The mechanism of a child's prosthetic hand runs between two side plates. Yours is the rear one, screwed to a gear case. Positions (x, z) are from the grip motor's axis, in mm.

- Motor unit, 15.96 across: must slide out through the plate.
- Main shaft's bush, 4.6 across, 2.2 long: (1.87, 16.39), 570 N.
- Finger shaft (-12.42, 34.68), 500 N; thumb shaft (18.4, 30.5), 300 N. Both have 5 mm spigots, 2.3 long, with M3 threads in their ends that must clamp the plate.
- Gear case: M2 threads at (±7.7, -8) and (±7.7, 8.2). A circuit board lies close behind, so nothing may stand out there.
- Board and cover: M2 screws into your plate at (-7.8, 20), (11.2, 20) and (10.6, -5).
- Wires, 1.5 mm thick, cross the edges at (-10.6, 4.7) and (11, 4), and must slip in sideways.
- The wrist flange lies at z = -12.3.

300 a year, worn under a glove.

This is a flat part with accurate holes, so a laser cuts the outline from 6061-T6 sheet. The shaft and bush seats are then reamed, and the small holes drilled in a jig. It is anodised.

Thickness follows from the spigots. At 2.5 mm the plate stands 0.2 mm proud of their ends, so a washer clamps the plate and not the shaft. It also holds the full length of the bush.

The outline wraps the pivots closely, with 1.9 mm round the finger hole and 1.6 mm round the thumb hole. The finger's 500 N then pulls on 2 × 1.9 × 2.5 = 9.5 mm², or 53 MPa.

The motor's hole is 16.4 mm, 0.2 mm clear all round. Open notches, 2.6 mm wide, take the wires from the side and leave 2 mm of metal beside that hole. The four case screws are countersunk just below the face, so the board can lie close. The lower edge clears the flange by 0.1 mm.

The part in build123d (millimetres):

```python
"""Rear plate. z = 0 is the outer face. The brief's (x, z) are x and y here, and the grip motor's axis is at (0, 38.3)."""

import math
from build123d import *

def polar(radius, angle, about=(0, 0)):
    return (about[0] + radius * math.cos(math.radians(angle)), about[1] + radius * math.sin(math.radians(angle)))


FLOAT = 0.1  # a small gap
CLEAR = {1.6: 1.8, 2: 2.2, 3: 3.4}  # clearance holes
SUNK_HEAD, SINK = {1.6: (3, 1), 2: (3.8, 1.2)}, 0.1  # the largest heads of ISO 7046, across and high, and how far they lie under the face
COUNTERSINK = {d: d + 2 * (high + SINK) for d, (_, high) in SUNK_HEAD.items()}
SECTOR_GEAR, MAIN_PINION = (0.8, 48, -0.4), (0.8, 10, 0.4)
MAIN_WHEEL, DRIVE_PINION = (0.5, 54, -0.3), (0.5, 12, 0.3)


def pitch_radius(gear):
    return gear[0] * gear[1] / 2


FLANGE_TOP = 26
EYE = (-10.75, 43)
CASE_LEFT = -12.6
DRIVE_AXIS = (0, 38.3)
MAIN_ANGLE, FINGER_ANGLE = 83.5, 128
MAIN_AXIS = polar(pitch_radius(MAIN_WHEEL) + pitch_radius(DRIVE_PINION), MAIN_ANGLE, DRIVE_AXIS)
FINGER_AXIS = polar(pitch_radius(SECTOR_GEAR) + pitch_radius(MAIN_PINION), FINGER_ANGLE, MAIN_AXIS)
THUMB_AXIS = (18.4, 68.8)
LOBE = "lobe"
PLATE_T = 2.5
PLATE_FOOT = FLANGE_TOP + FLOAT
PLATE_HEAD = [(17.6, 62, 8), (*THUMB_AXIS, 4.1, LOBE), (11.2, 68.9, 10), (-1.5, 71, 25), (*FINGER_AXIS, 4.4, LOBE), (-12.3, 67, 6)]
REAR_RIGHT = 13.6
REAR_PLATE = [(CASE_LEFT, PLATE_FOOT, 4), (REAR_RIGHT, PLATE_FOOT, 4), (REAR_RIGHT, 43, 6), (16.3, 47.8, 6), *PLATE_HEAD[:-1], (CASE_LEFT, 67, 6)]
NOTCHES, NOTCH_W = [(-10.55, EYE[1]), (11, 42.3)], 2.6  # for the leads
REAR_SCREWS = [(side * 7.7, z) for side in (-1, 1) for z in (30.3, 46.5)]
BUSH_D = 4.6
GRIP_MOTOR_D = 16
MOTOR_HOLE_D = GRIP_MOTOR_D + 0.4  # motor, backlock and pinion come out through the rear plate
PIVOT_SPIGOT_D = 5
BOARD_CENTRE = (1.7, 57.3)
BOARD_SCREWS = [(BOARD_CENTRE[0] + side * 9.5, BOARD_CENTRE[1] + 1) for side in (-1, 1)]
SHELL_FOOT = (10.6, 33.3)


def contour(corners):
    """A face inside corners that run anticlockwise: (x, y, radius) is a rounded corner, (x, y, radius, LOBE) a circle that the outline wraps."""
    spots = [Vector(c[0], c[1]) for c in corners]
    wraps = [c[2] if c[-1] == LOBE else 0 for c in corners]
    sides = []
    for k, (a, ra) in enumerate(zip(spots, wraps)):
        b, rb = spots[(k + 1) % len(spots)], wraps[(k + 1) % len(spots)]
        way = (b - a).normalized().rotate(Axis.Z, math.degrees(math.asin((ra - rb) / (b - a).length)))
        out = way.rotate(Axis.Z, -90)
        sides.append((a + out * ra, b + out * rb, way))
    bends = []
    for corner, (_, end, before), (start, _, after) in zip(corners, sides[-1:] + sides, sides):
        back = 0 if corner[-1] == LOBE else corner[2] * math.tan(math.radians(before.get_angle(after) / 2))
        bends.append((end - before * back, before, start + after * back))
    edges = []
    for (first, way, last), (following, _, _) in zip(bends, bends[1:] + bends):
        if (last - first).length > 1e-6:
            edges.append(Edge.make_tangent_arc(first, way, last))
        edges.append(Edge.make_line(last, following))
    return Face(Wire(edges))


def section(*points):
    """A half section for revolving about z: (radius, z), or (radius, z, chamfer)."""
    spots, out = [Vector(p[0], 0, p[1]) for p in points], []
    for k, (p, spot) in enumerate(zip(points, spots)):
        out += [spot + (spots[n % len(spots)] - spot).normalized() * p[2] for n in (k - 1, k + 1)] if len(p) > 2 else [spot]
    return Face(Wire.make_polygon(out))


def sunk(d, depth, room=None):
    """A clearance hole from z = 0 down, countersunk; with room, the cone ends in a counterbore that wide."""
    cone, r = COUNTERSINK[d] / 2, CLEAR[d] / 2
    mouth = [(room / 2, 0), (room / 2, room / 2 - cone)] if room else [(cone, 0)]
    return Solid.revolve(section((0, 0), *mouth, (r, r - cone), (r, -depth), (0, -depth)), 360, Axis.Z)


UPSIDE_DOWN = Rot(180, 0, 0)


def rear_outline():
    with BuildSketch() as outline:
        add(contour(REAR_PLATE))
        for x, z in NOTCHES:
            SlotCenterPoint((x + math.copysign(NOTCH_W, x), z), (x, z), NOTCH_W, mode=Mode.SUBTRACT)
    return outline.face()


outline = rear_outline()
with BuildPart() as plate:
    with BuildSketch():
        add(outline)
        for places, d in (([FINGER_AXIS, THUMB_AXIS], PIVOT_SPIGOT_D), ([MAIN_AXIS], BUSH_D), ([DRIVE_AXIS], MOTOR_HOLE_D), ([*BOARD_SCREWS, SHELL_FOOT], 2)):
            with Locations(*places):
                Circle(d / 2, mode=Mode.SUBTRACT)
    extrude(amount=PLATE_T)
    with Locations(*[Pos(*p) * UPSIDE_DOWN for p in REAR_SCREWS]):
        add(sunk(2, PLATE_T), mode=Mode.SUBTRACT)

result = plate.part
```
